- Connects one end of an AA cell in a toy's battery bay. The same piece serves a plus end and a minus end.
- Datum: bay floor, under the cell's axis. The axis is 7.4 above the floor; the door is 14.9 above it.
- Slot across the cell's end: 0.5 thick, 13.3 wide between ribs.
- At plus ends two guard ribs, 1.4 wide and 4.8 high, stand 3.3 to each side of the axis and pass through the contact's plane.
- The floor is 1.5 thick, with a 3.5 wide opening below the contact's middle. The wiring is on the far side.
- Minus end: a coil spring, 4.8 across, is soldered on and presses with about 3.5 N on the shortest cell. A 28 AWG lead or a 0.5 mm fuse leg is soldered on behind the floor.
- 0.45 A, up to 0.7 A for short times. Damp hands, old cells.
- 200,000 a year, two in each toy.

At 200,000 a year a progressive die makes this for very little, so I want one flat blank with one hole. The strip is 0.3 mm DC01 steel, which slides into the 0.5 mm slot. Nickel plating keeps it from rusting and takes solder.

The plate is 13 mm wide and 14.4 high, which fits between the ribs and under the door. Two notches, 2 mm wide and 5 mm high, let the guard ribs through. They do no harm at the minus end, so one piece serves both.

A 3 mm tail goes down through the floor and is bent over there by 90° after fitting. That keeps the plate in without a screw or glue, and it brings the connection to the wiring side. The lead or the fuse leg is soldered flat on the tail, over the 1.4 mm hole near its end, which fills with solder and keys the joint. The hole can't hold it meanwhile, as the floor is at most 0.2 mm behind the tail, so tweezers or a jig must.

CAD program (OpenSCAD, mm):

```openscad
// End contact, as fitted, with its tail bent.
//
// The origin is the middle of the plate's back face, 7.3 above the bay floor; y points to the door and z to the cell.

$fn = 96;

WALL = 1.5;
FIT = 0.1;  // between mouldings that stand
CONTACT_T = 0.3;
CONTACT_HALF = 6.5;
CONTACT_H = 14.4;
CONTACT_TAIL_W = 3.0;
CONTACT_RIB_X = 3.3;
GUARD_RIB_H = 4.8;

// through the bay's floor, then bent over
TAIL_DROP = WALL + 2 * FIT;
TAIL_L = 4.5;
TAIL_BEND_R = 0.3;
TAIL_HOLE_D = 1.4;
TAIL_HOLE_END = 1.5;

corner_r = 0.8;
notch = 1.0;  // half the width of a notch
notch_r = 0.4;

t = CONTACT_T;
h = CONTACT_H / 2;
top = GUARD_RIB_H + 0.2 - h;
under = -h - TAIL_DROP;

// A rectangle between two opposite corners, rounded by r.
module rounded(low, high, r) {
    translate(low + [r, r])
        offset(r = r)
            square(high - low - 2 * [r, r]);
}

// Points on an arc about the middle of the tail's bend.
function bend(r, from, to, steps = 24) = [
    for (i = [0 : steps])
        let (a = from + (to - from) * i / steps)
            [under + TAIL_BEND_R + r * cos(a), t + TAIL_BEND_R + r * sin(a)]
];

// A plate for one cell, notched for the guard ribs.
module contact_outline() {
    difference() {
        rounded([-CONTACT_HALF, -h], [CONTACT_HALF, h], corner_r);
        for (x = [-CONTACT_RIB_X, CONTACT_RIB_X])
            rounded([x - notch, -h - 1], [x + notch, top], notch_r);
    }
}

// The tail from the side, rooted 1 into the plate.
module tail_side() {
    polygon(concat(
        [[1 - h, 0], [1 - h, t]],
        bend(TAIL_BEND_R, 270, 180),
        [[under, t + TAIL_L], [under - t, t + TAIL_L]],
        bend(TAIL_BEND_R + t, 180, 270)
    ));
}

difference() {
    union() {
        linear_extrude(t)
            contact_outline();
        rotate([90, 0, 90])
            linear_extrude(CONTACT_TAIL_W, center = true)
                tail_side();
    }
    translate([0, under + t, t + TAIL_L - TAIL_HOLE_END])
        rotate([90, 0, 0])
            cylinder(d = TAIL_HOLE_D, h = 3 * t);
}
```
